A control surface on an aircraft's tail fin pivots at its outer end on a pin; please design that pin. Measure inward from the outer face of the fin's tip rib.

A plastic bush with a 10.06 mm bore sits in the rib, from 0 to 6. The surface's hollow shaft ends at 111. Its bore is 10.05 mm for 50 mm, and a 4 mm cross pin goes through it at 147. Between the two lies a foam wall with a 12 mm hole.

The surface swings 25 degrees each way at up to 60 degrees a second. Air load at this end is about 90 N. Rain gets in.

To change the surface in the field, the cross pin is punched out and your part is drawn outward through the bush. Nothing may stand out beyond the rib. We need 40 a year, two per aircraft.

Bush and shaft both want 10 mm, so this is a plain length of ground bar with no turning: sawn, cross-drilled, deburred and anodised against the rain.

The length is 157 mm. It starts flush with the rib and reaches 46 mm into the shaft, 10 mm past the cross pin. The pin's 4 mm hole lies at 147, where little bending is left.

The worst bending is where the bar leaves the shaft: 90 N at 108 mm from the bush is 9.7 N m, or 99 MPa in a 10 mm bar. 7075-T6 yields at more than four times that, and it weighs a third of steel at the far end of a tail.

It is strong enough, but it bends too far for a 12 mm hole in the foam wall. Under 90 N the bar moves 1.1 mm off line beside the shaft, and about 1.7 mm with the give and play in the shaft's bore and the bush. That hole leaves only 1 mm all round, so at full load the bar would rub the foam. The fin's designer is therefore asked to make the hole 16 mm. That leaves 3 mm all round, and still 1.3 mm at full load, so the bar can stay 10 mm and aluminium.

A flush pin gives nothing to grip, so the outer end has an M5 thread, 10 mm deep. Any M5 screw then pulls it out.

The model, in CadQuery:

```python
"""Tip stub."""

import cadquery as cq

FIN = [  # v, leading edge, trailing edge, half thickness, how far forward the thickest place is
    (108, -335, -1720, 32, 0), (170, -435, -1845, 32, 0.05), (280, -590, -1935, 31, 0.15),
    (450, -750, -1945, 30, 0.25), (630, -895, -1890, 30, 0.3), (810, -1040, -1805, 29, 0.3),
    (930, -1160, -1730, 28, 0.3), (1065, -1250, -1625, 27, 0.2)]
FIN_TIP = FIN[-1][0]
SURFACE_SHAFT_ENDS = (215, 954)
SERVO_SHAFT = 10
SERVO_PIN = 4
STUB_PINS = (SURFACE_SHAFT_ENDS[0] + 36, SURFACE_SHAFT_ENDS[1] - 36)  # punched out through the skins, they free servo and surface
TIP_STUB_L = FIN_TIP - STUB_PINS[1] + 10


def pin_hole(z):
    return cq.Workplane("XZ", origin=(0, 0, z)).circle(SERVO_PIN / 2).extrude(10, both=True)


PULLER_THREAD = (5, 10)

result = (
    cq.Workplane("XY")
    .circle(SERVO_SHAFT / 2)
    .extrude(TIP_STUB_L)
    .cut(pin_hole(FIN_TIP - STUB_PINS[1]))
    .faces("<Z")
    .workplane(origin=(0, 0, 0))
    .hole(PULLER_THREAD[0], PULLER_THREAD[1] + 3)
)
```
